- Front cover of a lift column's hood; keeps fingers and dirt from the guide shafts' upper ends.
- Datum: top front edge of the fixed bridge on the shafts, at its middle. The bridge is 407 mm wide and 25 thick.
- The hood's side sheets end flush with the bridge's front face, 410 apart over their outsides.
- A lifting carriage passes below. At its highest its top plate is 201 under the datum, and reaches out in front of the bridge. The bushes on that plate rise higher, but stay 13 behind the bridge's front face.
- A wide cover on the lifting beam passes 5.5 in front of the bridge, up to the datum's height.
- No load but hands; indoor.
- 100 a year, removable for service.

Two moving neighbours decide this cover. The beam's cover passes only 5.5 mm in front of the bridge, so there is no room for a fold or a deep screw head. A flat 1.5 mm sheet leaves 4 mm. M5 button heads, 2.75 high, leave 1.25; 5 mm cap heads would be hit at the top of the travel.

The lower edge ends 191 mm down, 10 above the carriage's top plate at its highest; the bushes pass behind the sheet. At 410 mm wide the sheet covers the front edges of the hood's sides.

Two screws, 320 apart and 10 below the top, go into the middle region of the bridge's 25 mm edge. A plain sheet couldn't be fastened, so this one has two 5.5 mm holes for them, 160 to each side of its middle and 10 below its top edge. The piece is laser-cut DC01, painted, with no bending. With the beam down it comes off upwards and forwards, without disturbing the rest of the hood.

The part in FreeCAD (millimetres):

```python
"""Hood front. The origin is on the sheet's outer face, 1.5 in front of the brief's datum; y runs back to the bridge, z up."""

import FreeCAD as App
import Part
from FreeCAD import Vector

PANEL_T = 1.5
HOOD_W = 410
HOOD_FRONT_H = 191
HOOD_SCREW_X, HOOD_SCREW_Z = 160, -10  # to each side of the middle; from the top edge
SCREW_HOLE = 5.5  # clears M5
BACK = Vector(0, 1, 0)

front = Part.makeBox(HOOD_W, PANEL_T, HOOD_FRONT_H, Vector(-HOOD_W / 2, 0, -HOOD_FRONT_H))
for x in (-HOOD_SCREW_X, HOOD_SCREW_X):  # fix it to the bridge
    front = front.cut(Part.makeCylinder(SCREW_HOLE / 2, PANEL_T, Vector(x, 0, HOOD_SCREW_Z), BACK))

result = front
Part.show(result)
```
